Mains, air and the welding lines enter a welding cabin through one wall panel, and this is its lower infill, 740 mm wide between uprights and 1225 mm high from the floor to a rail. It needs ways for a mains cable and a 6 mm air tube together (grommet for a 40 mm hole), a torch hose with welding cables (grommet for 110 mm) and a 16 mm panel socket, both grommets made for a 2 mm panel; outside it carries a main switch 90 × 130 mm on two M4 screws 100 mm apart, one above the other, and inside an air valve, 82 mm long with its coil, on two M3 screws 35 mm apart on a level line, and an M4 earth point. An electrical compartment covers the inside up to 710 mm, so everything must lie above it. The wall keeps in arc light and spatter; 30 are wanted a year.

The sheet only closes and carries light fittings, so it is flat 2 mm DC01, which the grommets fit. It is laser cut with every hole in one go, and its size fills the bay.

The free band runs from 710 to 1225 mm. The hose hole, 110 mm, sits lowest, on the centre line at 850 mm. Its edge is 85 mm above the compartment, so the grommet's flange clears it.

The main switch is centred at 1000 mm, within easy reach, and 160 mm to one side. The 40 mm mains hole is straight above it at 1175 mm, so the cable from the switch goes up and in by a short way. The valve's two holes are centred 100 mm further out, at nearly the same height. The 16.2 mm socket hole lies 120 mm to the other side of the centre, away from the mains.

Screw holes are 4.5 mm for M4 and 3.4 mm for M3. The earth hole is beside the mains entry, 80 mm from it.

The part in FreeCAD (millimetres):

```python
"""Service sheet."""

import FreeCAD as App
import Part
from FreeCAD import Vector

WALL_H = 2500
SHEET = 2
BAY = 800
UPRIGHT_W = 30
RAIL_H = 50
GROMMET = 40
CORD_GRIP = 16
MAINS_AT, WALL_EARTH_AT, MAIN_SWITCH_AT, VALVE_AT, WELDER_AT, HOSE_AT = (160, 1175), (80, 1175), (160, 1000), (260, 1000), (-120, 1000), (0, 850)
MAIN_SWITCH_SCREWS = 100
HOSE_PORT = 110
VALVE_SCREWS = ((-17.5, 9), (17.5, 9))
CLEAR = {3: 3.4, 4: 4.5, 5: 5.5, 6: 6.6, 8: 9, 10: 11, 12: 13.5}
WALL_SHEET_H = (WALL_H - RAIL_H) / 2


def make_wall_sheet(bay):
    width = bay - 2 * UPRIGHT_W
    return Part.makeBox(width, WALL_SHEET_H, SHEET, Vector(-width / 2, -WALL_SHEET_H / 2, 0))


def make_service_sheet():
    """Behind the compartment, with the ways in for mains, air, torch hose and welding returns.

    The origin is the middle of the inner face, and y points down: the floor edge is at y = 612.5.
    The holes are listed by their height over the floor, and their x is reversed in the part.
    """
    holes = [(*MAINS_AT, GROMMET), (*WALL_EARTH_AT, CLEAR[4]), (*WELDER_AT, CORD_GRIP + 0.2), (*HOSE_AT, HOSE_PORT),
             *[(MAIN_SWITCH_AT[0], MAIN_SWITCH_AT[1] + k * MAIN_SWITCH_SCREWS / 2, CLEAR[4]) for k in (-1, 1)],
             *[(VALVE_AT[0] + x, VALVE_AT[1] - y, CLEAR[3]) for x, y in VALVE_SCREWS]]
    sheet = make_wall_sheet(BAY)
    return sheet.cut([Part.makeCylinder(d / 2, SHEET + 2, Vector(-x, WALL_SHEET_H / 2 - z, -1))
                      for x, z, d in holes])


result = make_service_sheet()
Part.show(result)
```
